- Front of a 32 A CEE coupler, 3P+N+PE, 6 h: holds five contacts and a sprung lid.
- Datum: the mouth, z toward the cable, keyway at +x.
- Plugs to IEC 60309-2: shroud 63.4 mm outside, 55.6 inside, 46 deep; key 6 mm wide, to radius 38.2.
- Sleeves on a 30.3 mm circle: 9 mm across from z = 9; earth 11 mm, from z = 3. A notched carrier closes them in at z = 64, on a central 2.9 x 9.5 mm screw.
- Grip: male thread 64 x 2 mm, twelve starts, z = 55 to 65. A radial 2.9 x 9.5 mm screw at z = 61 locks it through a slot.
- Lid: 4 mm hinge pin at x = -52, z = 15.5; opens 120 degrees. Shut, its foam reaches z = 0.8 and its catch z = 2.8, at x = 21.5 to 29.5, 10 mm wide.
- Lid spring: 1.6 mm wire, coiled round the hinge pin, 10.8 mm across. Its fixed leg runs 19.5 mm toward the collar, sloping 31 degrees toward the cable, and presses toward the mouth.
- A tug puts 100 N on the hinge pin.
- Splash-proof, -20 to +40 °C; 10,000 yearly.

Two things meet here: a standard mating face, and a hinge that must hold a plug against a tug. Flame-rated PA6 is tough enough for both and can be moulded in one piece.

The collar's bore tapers from 65.2 to 64.4 mm, at least 0.5 mm clear of the shroud. The insert inside has guides that start the earth sleeve 6 mm ahead of the others. Five walls behind it separate the poles, and their tips key the carrier.

Only a bead on the rim, 0.6 mm wide, presses into the lid's foam, so a light spring can seal it. A pocket in the insert takes the catch.

Two brackets, 5 mm thick, carry the hinge pin. Each takes 50 N about 22 mm from the collar, where it is 15.7 mm deep: 50 x 22 / 205 = 5 MPa. Their noses stop the open lid, and a shelf between them bears the spring.

An outside boss gives the lock screw 6 mm of thread. With a 24 mm lead, 0.1 mm of error at the shoulder shifts the slot only 0.8 mm.

The model, in CadQuery:

```python
"""Coupler front."""

from math import cos, radians, sin, tan
import cadquery as cq

DRAFT = 0.5
PLAY = 0.2  # a side, between moulded pieces
TAPPING_L = 9.5
PILOT_D = 2.4
PILOT_DEPTH = 10.2
RIB_T = 1.2
SHROUD_D = 63.4
SHROUD_L = 46
PIN_CIRCLE = 30.3
PIN_D = 6
EARTH_D = 8
NOSE_W = 6
NOSE_H = 6.5
COLLAR_D, COLLAR_BORE, COLLAR_L, CORE_D, KEYWAY_W, RIDGE_W, RIDGE_R = 70, 65.2, 65, 53.8, 7.6, 12, 41.3
SHELL_WALL = 2.5
COUPLER_THREAD = 64
LOCK_BOSS = 7
LOCK_DIP = 3.5
LOCK_AT = 4
COUPLER_SEAT = 64
KEYED_D = 46
KEYED_H = 2
TAIL_D = 11
SLEEVE_D = 9
SLEEVE_FROM = 9
EARTH_FROM = 3
LID_GAP = 2.2
BEAD_W, BEAD_H = 0.6, 1  # only this bead on the collar's rim presses into the foam
HINGE_X = -52
HINGE_Z = 15.5
HEEL = (11, -6.5)
BRACKET_Y = 18.6
BRACKET_T = 5
BRACKET_ROOT = (25, 10)
EYE_R = 3.6
HOOD_END, HOOD_R, STOP_R, LID_OPEN = 91, 4.5, 7.2, 120  # the ends of the lid's hoods meet the brackets' noses
HINGE_HOLE = 4.2
CATCH_R = 21.5
CATCH_W = 10
CATCH_H = 5
GUSSET_L = 8
COIL_WIRE = 1.6
COIL_R = 4.6
LEG_L = 19.5
BODY_LEG = -31
COLLAR_SPLIT = HINGE_Z - STOP_R * sin(radians(HOOD_END + LID_OPEN))
LEG_SEAT = COIL_R + COIL_WIRE / 2
HINGE = cq.Plane((HINGE_X, 0, HINGE_Z), (1, 0, 0), (0, 1, 0))  # x toward the axis, y toward the mouth
CONTACTS = [cq.Location((0, 0, 0), (0, 0, 1), 72 * k) * cq.Location((PIN_CIRCLE / 2, 0, 0))
            for k in range(5)]  # earth first
COUPLER_LOCK = cq.Location((0, COUPLER_THREAD / 2 + TAPPING_L - LOCK_DIP, COLLAR_L - LOCK_AT), (1, 0, 0), -90)


def lean(height, draft=DRAFT):
    """What a drafted feature loses across, over its height."""
    return 2 * abs(height) * tan(radians(draft))


def block(width, length, wide_z, narrow_z, x=0, y=0, radius=0, draft=DRAFT):
    """A drafted block, sized at its wide end."""
    outline = cq.Sketch().rect(width, length)
    if radius:
        outline = outline.vertices().fillet(radius)
    plane = cq.Plane((x, y, wide_z), (1, 0, 0), (0, 0, narrow_z - wide_z))
    return cq.Workplane(plane).placeSketch(outline).extrude(abs(narrow_z - wide_z), taper=draft)


def peg(d, from_z, to_z, draft=DRAFT):
    """A round boss or core pin of diameter d at from_z; it narrows toward to_z, or widens with a negative draft."""
    return turned((0, from_z), (d, from_z), (d - lean(to_z - from_z, draft), to_z), (0, to_z))


def turned(*outline):
    """An outline of (diameter, z) revolved about z."""
    points = [(d / 2, z) for d, z in outline]
    return cq.Workplane("XZ").polyline(points).close().revolve(360, (0, 0, 0), (0, 1, 0))


def prism(plane, width, *outline):
    """An outline extruded to both sides of its plane."""
    return cq.Workplane(plane).workplane(offset=-width / 2).polyline(outline).close().extrude(width)


def slant(angle, along, aside):
    """A point along a ray from the origin, and to the left of it."""
    a = radians(angle)
    return along * cos(a) - aside * sin(a), along * sin(a) + aside * cos(a)


def star(root_z, seat, reach):
    """Five walls between the contacts, on a hub; their tips key the carrier, which is screwed to the hub."""
    top = seat + KEYED_H
    walls = peg(8, top, root_z, -DRAFT)
    wall = block(reach, RIB_T + lean(top - root_z), root_z, top, reach / 2)
    for k in range(5):
        walls = walls.union(wall.rotate((0, 0, 0), (0, 0, 1), 36 + 72 * k))
    return (
        walls
        .cut(peg(KEYED_D, seat, top, 0))
        .cut(peg(PILOT_D, seat, max(root_z, seat - PILOT_DEPTH)))
    )


def lock_boss():
    return peg(LOCK_BOSS, 0, LOCK_DIP + 1 - TAPPING_L, -DRAFT)


def lock_hole():
    return peg(PILOT_D, 0, LOCK_DIP - TAPPING_L - 1)


def bracket():
    """One of the two hinge brackets; its nose stops the open lid."""
    nose = [slant(HOOD_END + LID_OPEN, r, 0) for r in (HOOD_R - 0.25, STOP_R)]
    side = cq.Workplane(HINGE).workplane(offset=-BRACKET_T)
    drafted = block(2 * COLLAR_D, BRACKET_T, COLLAR_SPLIT, 0).union(
        block(2 * COLLAR_D, BRACKET_T, COLLAR_SPLIT, COLLAR_L))
    return (
        prism(HINGE, 2 * BRACKET_T, (0, EYE_R - 1.2), (-EYE_R, 0), *nose, (-5, -6.2), HEEL,
              (BRACKET_ROOT[0], HEEL[1]), BRACKET_ROOT)
        .union(side.circle(EYE_R).extrude(2 * BRACKET_T))
        .cut(side.circle(HINGE_HOLE / 2).extrude(2 * BRACKET_T))
        .intersect(drafted)
    )


def spring_seat():
    # A shelf between the brackets, from the collar's parting line on, for the spring's fixed leg
    along = (HINGE_Z - COLLAR_SPLIT - slant(BODY_LEG, 0, LEG_SEAT)[1]) / sin(radians(BODY_LEG))
    toe, heel, root = slant(BODY_LEG, along, LEG_SEAT), slant(BODY_LEG, LEG_L + 0.5, LEG_SEAT), BRACKET_ROOT[0]
    return prism(HINGE, 2 * BRACKET_Y, toe, heel, (root, heel[1]), (root, toe[1] + PLAY), (toe[0], toe[1] + RIB_T))


def catch_pocket():
    # Room for the shut lid's catch, in the insert's edge beside the earth sleeve
    return block(GUSSET_L, CATCH_W + 1.2, 0, CATCH_H - LID_GAP + 0.5, CATCH_R + GUSSET_L / 2, radius=0.5)


floor, face = SHROUD_L + SHELL_WALL, EARTH_FROM - SHELL_WALL
core_top, hollow = CORE_D - lean(SHROUD_L), CORE_D - 2 * SHELL_WALL
keyway_r = SHROUD_D / 2 + NOSE_H + 0.5 + lean(SHROUD_L) / 2

# Collar, and the ridge over the keyway
front = peg(COLLAR_D, COLLAR_SPLIT, BEAD_H).union(peg(COLLAR_D, COLLAR_SPLIT, COLLAR_L))
for end in (BEAD_H, COLLAR_L):
    front = front.union(block(RIDGE_R, RIDGE_W, COLLAR_SPLIT, end, RIDGE_R / 2, radius=2))
bead = 2 * BEAD_W + lean(BEAD_H, 15)
front = (
    front
    .union(peg(COLLAR_BORE + 2 * BEAD_W, 0, BEAD_H, -15))
    .union(block(8 + bead, KEYWAY_W + bead, BEAD_H, 0, keyway_r - 4, draft=15))
)
for y in (-BRACKET_Y, BRACKET_Y):
    front = front.union(bracket().translate((0, y, 0)))
front = (
    front
    .union(spring_seat())
    .union(lock_boss().val().moved(COUPLER_LOCK))
    .cut(lock_hole().val().moved(COUPLER_LOCK))
    .cut(turned((0, 0), (COLLAR_BORE, 0), (COLLAR_BORE - lean(SHROUD_L), SHROUD_L), (CORE_D, SHROUD_L),
                (core_top, face + 1), (core_top - 2, face), (0, face)))
    .cut(block(8, KEYWAY_W, 0, SHROUD_L, keyway_r - 4))
    .cut(block(4, NOSE_W, SHROUD_L, COLLAR_L - SHELL_WALL, keyway_r - 2.6))
)

# Behind: the thread, and five chambers with a guide for each sleeve
front = (
    front
    .cut(turned((0, EARTH_FROM), (hollow - lean(SHROUD_L), EARTH_FROM), (hollow, floor), (COUPLER_THREAD, floor),
                (COUPLER_THREAD, COLLAR_L), (0, COLLAR_L)))
    .union(star(EARTH_FROM, COUPLER_SEAT, hollow / 2 + 1))
    .union(block(5, CATCH_W + 4, EARTH_FROM, EARTH_FROM + 2, hollow / 2 - 2))  # floor of the catch's pocket
    .cut(peg(5.4, face, COUPLER_SEAT - PILOT_DEPTH - 2))
)
for place, (pin, sleeve, tip) in zip(CONTACTS, [(EARTH_D, TAIL_D, EARTH_FROM)] + 4 * [(PIN_D, SLEEVE_D, SLEEVE_FROM)]):
    front = (
        front
        .union(peg(sleeve + 3.4, EARTH_FROM, tip + 3).val().moved(place))
        .cut(peg(sleeve + 2 * PLAY, tip, tip + 3, -DRAFT).val().moved(place))
        .cut(peg(pin + 1, tip, face, -DRAFT).val().moved(place))
    )
front = front.cut(catch_pocket())

result = front
```
